Over the pressure adjuster of an oil pump goes a removable cover that keeps oil in and air out. It mounts on a fitting whose flat shoulder is the datum. From there a spigot stands 9 mm out: the first 2 mm are 8.5 mm across and hold an 8.1 × 1.6 O-ring, the remaining 7 mm are threaded M10 × 1. An M4 adjusting screw passes through the spigot with a locknut; their hexagons are 7 mm across flats, and the screw's head ends at most 21.5 mm from the datum. The space inside is at suction pressure, with oil at -5 to 80 °C. Users take the cover off with a spanner to reset the pump. Volume: 4,000 a year.

Stock 18 mm hexagon bar in free-cutting steel brings its own spanner faces, so the cap is sawn, turned, bored and tapped, then blackened.

A 9 mm hole clears the hexagons, which are 8.1 mm over their corners. It runs 22.5 mm deep and leaves 1 mm beyond the screw's head at its furthest out, then 2 mm of closed end.

The mouth is bored to 11 mm for 2 mm. Over the 8.5 mm neck that leaves a 1.25 mm gap, which squeezes the 1.6 mm ring by about a fifth. The ring stands about 11.6 mm across on the neck, so a lead chamfer opens the mouth to 11.8 mm to guide it in: 0.4 mm a side, over a length of 0.7 mm. With 0.2 mm a side the mouth would open only to 11.4 mm, and its edge could nick the ring. Behind the chamfer, 1.3 mm of straight bore is left for the ring to seal on. The ring seals round its rim, so tightness doesn't depend on torque. The thread runs on to 14 mm, past the 7 mm that engage. The hexagon's corners are rounded off at the open end and chamfered at the closed one.

The model, in build123d:

```python
"""Valve cap. Origin: the open end."""

import math
from build123d import *

HEX = 18
HEX_FACE_D, HEX_CORNER_D, HEX_CHAMFER = 17.6, 21, 1
CAP_L = 24.5
CAP_NOSE_L, CAP_NOSE_R = 5, 8.5
RELIEF_W = 2
CAP_THREAD, CAP_DRILL, CAP_THREAD_L, CAP_DEPTH = 10, 9, 14, 22.5
GLAND_D = 11
GLAND_LEAD = (0.4, 0.7)  # opens the mouth wider than the O-ring stands on its neck
DOWN = (Align.CENTER, Align.CENTER, Align.MAX)


def tan(degrees):
    return math.tan(math.radians(degrees))


def hole(d, depth, point=0, sink=0, sink_angle=90):
    """Cuts a hole down from each current place, with a drill's point of that angle and a countersink of that diameter."""
    Cylinder(d / 2, depth, align=DOWN, mode=Mode.SUBTRACT)
    if point:
        with Locations((0, 0, -depth)):
            Cone(0, d / 2, d / 2 / tan(point / 2), align=DOWN, mode=Mode.SUBTRACT)
    if sink:
        Cone(d / 2, sink / 2, (sink - d) / 2 / tan(sink_angle / 2), align=DOWN, mode=Mode.SUBTRACT)


def turned(*points):
    """A solid of revolution about z from its outline of (radius, z)."""
    with BuildPart() as piece:
        with BuildSketch(Plane.XZ):
            with BuildLine():
                Polyline(*points, close=True)
            make_face()
        revolve(axis=Axis.Z)
    return piece.part


def hexagon(length, nose=False):
    """Hexagon bar whose corners are turned off at both ends: with a chamfer, or at its foot with a round nose."""
    face, corner = HEX_FACE_D / 2, HEX_CORNER_D / 2
    with BuildPart() as bar:
        with BuildSketch():
            RegularPolygon(HEX / 2, 6, major_radius=False)
        extrude(amount=length)
        with BuildSketch(Plane.XZ):
            with BuildLine():
                foot = RadiusArc((face, 0), (corner, CAP_NOSE_L), -CAP_NOSE_R) if nose else Line((face, 0), (corner, HEX_CHAMFER))
                Polyline(foot @ 1, (corner, length - HEX_CHAMFER), (face, length), (0, length), (0, 0), foot @ 0)
            make_face()
        revolve(axis=Axis.Z, mode=Mode.INTERSECT)
    return bar.part


with BuildPart() as cap:
    add(hexagon(CAP_L, nose=True))
    with Locations(Rot(180, 0, 0)):
        hole(CAP_DRILL, CAP_DEPTH)
        hole(CAP_THREAD, CAP_THREAD_L)
    r, lead = GLAND_D / 2, GLAND_LEAD
    add(turned((0, 0), (r + lead[0], 0), (r, lead[1]), (r, RELIEF_W), (0, RELIEF_W)), mode=Mode.SUBTRACT)

result = cap.part
```
